This part shows a drone's status to the person in front of it, by carrying light from lamps inside the nose to its front edge.

Take the middle of the nose cover's notch, at its rear face and on the body's rim, as datum.

- The notch is 26 mm wide and open to the front.
- The cover's skin beside it starts 3.7 mm forward of the datum. It leans back to 2.2 mm forward at 1.8 mm up, and to 1.5 mm behind at 3.4 mm up. It is 37.4, 36.4 and 34 mm wide at these three heights, and its front corners have a 10 mm radius in plan (9.5 mm at the highest). Its inside is 1.2 mm up at 1 mm forward of the datum, and 2.4 mm up at 2.5 mm behind it. The part must continue this surface.
- The lamps stand on a board whose top is 1.6 mm below the datum, in a line 2.7 mm behind it.
- The part stays in place for life and is seen from outside.
- Yearly need: 20,000.

Light has to travel from lamps behind the notch to a face in front of it, so one piece of tinted, light-diffusing PC does both jobs. It is injection moulded.

The visible part is a solid wedge that follows the cover's surface. It is 25.9 mm wide at the rim, so 0.05 mm is left there at each side for bonding it into the notch.

From its rear a tongue 14 mm wide and 1.1 mm thick runs 3.15 mm into the nose, 0.45 mm beyond the line of the lamps. Its underside is level with the rim, 1.6 mm above the board, which leaves the lamps their height.

The tongue's upper rear edge has a 45° bevel, 0.9 mm high and centred over the lamps. Light that comes straight up strikes it at 45°, beyond the 39° from which PC reflects all of it, and is turned forward. A plain slab would hardly carry any light forward. What enters its flat underside is bent to within 39° of upright, and leaves through the parallel top; only what strays forward under the tongue would reach the wedge. Light that misses the bevel is still lost in this way. The PC is a light-diffusing grade, as the front leans back so far that clear PC would throw part of the level light down.

The whole part lies in one half of the mould, with its flat underside on the parting plane. Its upright faces lean in by 1°, as without draft they would drag as the part is pushed out. This takes at most 0.05 mm off each at its top, so the gap for bonding widens there to at most 0.1 mm.

It is gated into the wedge's rear face, beside the tongue, where the scar is hidden in the nose. The gate is 1.4 mm high, so it stays below the cover's skin. From the tongue's end, the wedge, about 2.2 mm thick, would be fed through 1.1 mm of PC, which freezes first and lets the visible face sink.

CAD program (CadQuery, mm):

```python
"""Status lens. The brief's datum is at (0, -121.3, 43.2); -Y is forward and Z is up."""

import math

import cadquery as cq

TOP_Z = 48
NOSE_Z = 43.2
NOSE = [(NOSE_Z, 18.7, -125, -75.8, 10, 8), (45, 18.2, -123.5, -76, 10, 8), (46.6, 17, -119.8, -76.8, 9.5, 7.5), (47.6, 15, -112.5, -78.3, 9, 6.5), (TOP_Z, 12.5, -104, -80.5, 8, 5)]  # Z, half width, front, rear, their radii
STRIP_HALF = 13
STRIP_Y = -121.3
LAMP_Y = -118.6
BEVEL = 0.9
LEAN = 0.0175  # 1 degree of draft, per mm of height


def drafted(x, y, z):
    """A box between pairs of coordinates, which hold at the parting plane, NOSE_Z. Its upright faces lean in toward the top."""
    more = (NOSE_Z - z[0]) * LEAN
    return (
        cq.Workplane("XY", origin=(sum(x) / 2, sum(y) / 2, z[0]))
        .rect(x[1] - x[0] + 2 * more, y[1] - y[0] + 2 * more)
        .extrude(z[1] - z[0], taper=math.degrees(math.atan(LEAN)))
    )


def plan(x, y, z, radii):
    """A level rectangle with corner radii at its front and its rear."""
    outline = (
        cq.Sketch()
        .rect(x[1] - x[0], y[1] - y[0])
        .vertices("<Y")
        .fillet(radii[0])
        .reset()
        .vertices(">Y")
        .fillet(radii[1])
        .reset()
    )
    face = outline.faces().val()
    return face.moved(cq.Location(cq.Vector(sum(x) / 2, sum(y) / 2, z))).outerWire()


def dish(rows):
    plans = [plan((-half, half), (front, rear), z, radii) for z, half, front, rear, *radii in rows]
    return cq.Workplane(obj=cq.Solid.makeLoft(plans))


def strip_notch(less=0):
    return drafted((less - STRIP_HALF, STRIP_HALF - less), (-130, STRIP_Y - less), (NOSE_Z - 1, TOP_Z))


# light guide over the lamps
tongue = (
    drafted((-7, 7), (STRIP_Y - 1, LAMP_Y + BEVEL / 2), (NOSE_Z, NOSE_Z + 1.1))
    .faces(">Z")
    .edges(">Y")
    .chamfer(BEVEL)  # turns the lamps' light forward
)

lens = dish(NOSE).intersect(strip_notch(0.05)).union(tongue)

result = lens
```
